Water may fall through the vents in a robot's domed cap; cooling air must pass, drops must not. 100 a year. Datum: the cap's foot plane on its axis, heights upward.

- Cap inside: radius 117.2 at the datum, 109.8 at height 10. The part is bonded there.
- Vents lie between radii 72 and 103; on the outside, their lowest edge is at height 22. Seen level, nothing inside should show through them.
- Below the datum a band of 117.5 inside radius at its top must centre the cap.
- Three M4 pillars, radius 94, at 60°, 180° and 300°, end 8 below the datum. Rubber washers on them are 5 thick when squeezed. The screws come from above, through three of the vents.
- Water leaves through 10 mm notches in the cap's rim at 135° and 225°, clear of the 120 mm outer radius.
- A washable filter, 112 × 10, comes out from below without tools.

Gutter, chimney, bosses and spouts in one thin ring suit printing in PA12, with 2 mm walls and spouts 1 mm thick.

The floor falls 4 mm outward to a gutter at the rim. Two flat spouts lead from it through the notches and end 2 mm beyond the cap's skin. They are 8 mm wide and have no sides, so water would spill into the gap of up to 1 mm on either side of each, and on down between lip and band. When the tray is bonded, these gaps are therefore filled with a thick glue that doesn't run, level with the spouts' top and flush with the cap's foot, so that the cap still sits on the band. In the middle the air passes a chimney of 110 mm bore. Its outer wall is at radius 57, 15 mm inside the vents, so falling drops miss it. It ends at height 19, below the vents' lowest edge.

The filter is squeezed into the bore from below, past a 3 mm bead and up against a 5 mm ledge, and pulls out by hand.

Outside, a 10 mm rim follows the dome with 0.2 mm for glue. A 3 mm lip of 117 mm radius enters the band with 0.5 mm of play and centres the cap.

The three bosses stand about 2.7 mm above the floor, so water runs past the screw holes. Drops also fall straight onto the screws; there the squeezed washers underneath close the holes.

The model, in build123d:

```python
"""Drip tray, in the robot's coordinates: z = 0 is the floor it drives on, and the cap's foot, the brief's datum, is at z = 1111. Bearings run from -y towards +x."""

import math
from build123d import *

HEIGHT = 1200
EGG = [(98, 44.5), (500, 16.5), (2900, 0)]
CAP_FOOT = 1111
CAP_WALL, CAP_LIP = 2.3, 3
DRIP_WALL, DRIP_RIM, GUTTER, DRIP_FALL = 2, 10, 1, 4  # what falls through the vents lands in a tray, and runs to its gutter; heights are over the cap's foot
DRAIN_BEARINGS, DRAIN_D, SPOUT_W, SPOUT_OUT = (135, 225), 10, 8, 2  # two spouts lead it out over the band, through notches astern; glue fills the gaps beside them
FILTER_T = 10
CHIMNEY_BORE = 110
CHIMNEY_HIGH = 19
FILTER_LEDGE, FILTER_BEAD = 5, 3  # the filter is pushed up past a bead, against a ledge
CAP_PILLAR_CIRCLE = 94
CAP_BOSS_D = 12
CAP_BOSS_T = 8
CAP_BEARINGS = (60, 180, 300)
BOND = 0.2
LOW = (Align.CENTER, Align.CENTER, Align.MIN)
CLEAR = {3: 3.4, 4: 4.5, 5: 5.5, 6: 6.6, 8: 9}


def cos(angle):
    return math.cos(math.radians(angle))


def sin(angle):
    return math.sin(math.radians(angle))


def around(radius, bearing):
    return radius * sin(bearing), -radius * cos(bearing)


def chain(start, slope, arcs):
    """Tangent arcs from a point, each as centre, radius, first and last slope."""
    (x, y), out = start, []
    for radius, end in arcs:
        centre = (x - radius * cos(slope), y - radius * sin(slope))
        out.append((centre, radius, slope, end))
        x, y, slope = centre[0] + radius * cos(end), centre[1] + radius * sin(end), end
    return out


EGG_ARCS = chain((0, HEIGHT), 90, EGG)


def egg_at(height, out=0):
    """Radius and slope of the egg, or of a skin so far outside it."""
    for (x, y), radius, _, end in EGG_ARCS:
        if height >= y + (radius + out) * sin(end):
            slope = math.degrees(math.asin((height - y) / (radius + out)))
            return x + (radius + out) * cos(slope), slope


CAP_PILLARS = [around(CAP_PILLAR_CIRCLE, a) for a in CAP_BEARINGS]
FILTER_FOOT = CAP_FOOT + CHIMNEY_HIGH - DRIP_WALL - FILTER_T

lip, low, gutter = egg_at(CAP_FOOT, -CAP_WALL - BOND)[0], CAP_FOOT - CAP_LIP, CAP_FOOT + GUTTER
bore, top, crest = CHIMNEY_BORE / 2, CAP_FOOT + CHIMNEY_HIGH, gutter + DRIP_FALL
outside, inside = ([(egg_at(z, out)[0], z) for z in (gutter, CAP_FOOT + DRIP_RIM / 2, CAP_FOOT + DRIP_RIM)] for out in (-CAP_WALL - BOND, -CAP_WALL - BOND - DRIP_WALL))
rim = inside[0][0] - DRIP_WALL
with BuildPart() as tray:
    with BuildSketch(Plane.XZ):
        with BuildLine():
            ThreePointArc((lip, CAP_FOOT), *outside[1:])
            Line(outside[-1], inside[-1])
            ThreePointArc(*inside)
            Polyline((lip, CAP_FOOT), (lip, low), (rim, low), (rim, gutter - DRIP_WALL), (bore + DRIP_WALL, crest - DRIP_WALL), (bore - FILTER_BEAD, crest - DRIP_WALL),
                     (bore - FILTER_BEAD, FILTER_FOOT), (bore, FILTER_FOOT), (bore, top - DRIP_WALL), (bore - FILTER_LEDGE, top - DRIP_WALL), (bore - FILTER_LEDGE, top),
                     (bore + DRIP_WALL, top), (bore + DRIP_WALL, crest), (rim, gutter), inside[0])
        make_face()
    revolve(axis=Axis.Z)
    with Locations(*((x, y, low) for x, y in CAP_PILLARS)):
        Cylinder(CAP_BOSS_D / 2, CAP_BOSS_T, align=LOW)
        Cylinder(CLEAR[4] / 2, CAP_BOSS_T, align=LOW, mode=Mode.SUBTRACT)
    with Locations(*(Rot(0, 0, a) * Pos(0, -egg_at(CAP_FOOT)[0] - SPOUT_OUT, gutter) for a in DRAIN_BEARINGS)):
        Box(SPOUT_W, DRAIN_D, GUTTER, align=(Align.CENTER, Align.MIN, Align.MAX))
        Box(SPOUT_W, egg_at(CAP_FOOT)[0] + SPOUT_OUT - rim + 1, DRIP_FALL, align=(Align.CENTER, Align.MIN, Align.MIN), mode=Mode.SUBTRACT)

result = tray.part
```
